Cartons run along driven rollers against an upright steel plate. The last roller turns down into the gap before that plate and could draw in fingers.

Datum: the plate's face (x = 0, positive toward the roller), the roller's axis height (z = 0), and the conveyor's middle (y = 0).

- The roller is 60 mm in diameter, with its axis at x = 58.
- The plate is 3 mm thick and spans y = ±260. The guard is fixed to it.
- A chain housing's wall is at y = -286, and the side channel at y = 345.
- EN 619 asks for less than 5 mm between guard and roller.
- Cartons slide over at z = 30 and must not catch.
- A carton of 16 kg may sag onto the guard.

120 a year, for indoor use.

The gap must be filled close to the roller but below the cartons. An angle of 3 mm S235 does this with one bend. Its upper leg reaches 35 mm from the plate, and its other leg runs 22 mm down the plate's face for welding.

The top lies at z = 26, 4 mm under the cartons. The lower front edge is then at x = 35, z = 23. Its distance to the roller's axis is √(23² + 23²) = 32.5 mm, so 2.5 mm remains to the surface.

The guard runs from y = -283 to 341, well past the plate, because the roller is exposed there too. It stops 3 to 4 mm short of the walls at each side.

A sagging carton puts 157 N on a leg only 35 mm long, which 3 mm steel carries easily. The blank is laser-cut.

CAD program (build123d, mm):

```python
"""Nip guard. An angle welded to the end stop, which fills the gap that the last roller turns down into. x = 0 is the plate's face and y = 0 the conveyor's middle, but z = 0 lies 60 below the roller's axis."""

from build123d import *

CONV_Z = 540
ROLLER_Z = 600
ROLLER_D = 60
STOP_T = 3
NIP_GUARD, NIP_GUARD_YS, NIP_GUARD_DROP = (35, 22), (-283, 341), 4  # it leaves under 5 to the last roller (EN 619), and lies this far below the carton
Y = Vector(0, 1, 0)
Z = Vector(0, 0, 1)


def folded(plane, t, *corners, radius=None):
    """The section of sheet t thick that is bent along these corners of its outer face, with the metal to their left."""
    points = [Vector(*corner) for corner in corners]
    ways = [(b - a).normalized() for a, b in zip(points, points[1:])]
    lefts = [Z.cross(way) for way in ways]
    inner = [points[0] + lefts[0] * t, *(p + (a + b) * (t / (1 + a.dot(b))) for p, a, b in zip(points[1:], lefts, lefts[1:])), points[-1] + lefts[-1] * t]
    with BuildSketch() as sketch:
        Polygon(*points, *inner[::-1], align=None)
        for p, q, a, b in zip(points[1:], inner[1:], ways, ways[1:]):
            outside, inside = (p, q) if a.cross(b).Z > 0 else (q, p)
            fillet(sketch.vertices().sort_by_distance(inside)[0], radius or t)
            fillet(sketch.vertices().sort_by_distance(outside)[0], (radius or t) + t)
    return plane * sketch.sketch


(reach, leg), (y0, y1) = NIP_GUARD, NIP_GUARD_YS
top = ROLLER_Z + ROLLER_D / 2 - NIP_GUARD_DROP - CONV_Z
with BuildPart() as guard:
    extrude(folded(Plane.XZ.offset(-y0), STOP_T, (reach, top), (0, top), (0, top - leg)), y1 - y0, dir=Y)

result = guard.part
```
